Charging socket, key switch and brake release of a mobile robot share one small plate on its side. The plate comes off from outside with the three devices still in it.

Requirements, from the plate's centre:
- Each device fits a standard 22 mm panel hole and is held by a nut from behind. Its front is 27 mm wide and 40 mm high. The three stand side by side.
- The cover behind has a window 90 × 32 mm, and M3 threads at ±43 mm across and ±23 mm in height.
- The window must be hidden all round.
- Plugging, turning and pushing by hand, up to 50 N.
- 30 a year, indoors.

With fronts 27 mm wide I space the devices at 29 mm, which leaves 2 mm between them and 6.7 mm of metal between the holes. The holes are 22.3 mm, the usual size for 22 mm controls.

The plate is 98 × 56 mm. It covers the window by 4 mm at the ends and 12 mm above and below, which is also where the four M3 screws go, in 3.4 mm holes.

Laser-cut 5052 sheet, 2 mm thick, suits a part with nothing but an outline and holes. The plate lies on the cover all round the window, so a 50 N push spans only 32 mm of height. Corners are rounded to 2 mm, and the part is tumbled before powder coating because hands touch its edges.

CAD program (build123d, mm):

```python
"""Socket plate."""

from functools import cache
from build123d import *

SKIN = 2
PANEL = (98, 56)
PANEL_STEP = 29
PANEL_SCREWS = (86, 46)
PANEL_HOLE = 22.3  # IEC 60947-5-1 hole for 22 mm buttons
CLEAR = {3: 3.4, 4: 4.5, 5: 5.5, 6: 6.6, 8: 9, 10: 11}
CORNERS = ((-1, -1), (1, -1), (-1, 1), (1, 1))  # lower left, lower right, upper left, upper right, seen from outside


def grid(dx, dy, z=0):
    return [Pos(x * dx / 2, y * dy / 2, z) for x, y in CORNERS]


PANEL_PLACES = [Pos(k * PANEL_STEP, 0, SKIN) for k in (-1, 0, 1)]


def half_section(*points):
    """A turned part's half section through (radius, z), or (radius, z, chamfer) where the corner is broken."""
    corners = []
    for k, p in enumerate(points):
        here = Vector(p[:2])
        corners += [here + (Vector(q[:2]) - here).normalized() * p[2] for q in (points[k - 1], points[(k + 1) % len(points)])] if len(p) > 2 else [here]
    return Face(Wire.make_polygon([(c.X, 0, c.Y) for c in corners]))


def sink(places, *profile):
    """Cuts a round hole of that (radius, z) profile at each place of the part being built; holes run toward -z."""
    tool = Solid.revolve(half_section((0, profile[0][1]), *profile, *([(0, profile[-1][1])] if profile[-1][0] else [])), 360, Axis.Z)
    add([tool.moved(p) for p in places], mode=Mode.SUBTRACT)


def drilled(places, d, depth, above=1):
    sink(places, (d / 2, above), (d / 2, -depth))


@cache
def make_socket_plate():
    with BuildPart() as plate:
        with BuildSketch():
            RectangleRounded(*PANEL, 2)
        extrude(amount=SKIN)
        drilled(PANEL_PLACES, PANEL_HOLE, SKIN + 1)
        drilled(grid(*PANEL_SCREWS, SKIN), CLEAR[3], SKIN + 1)
    return plate.part


result = make_socket_plate()
```
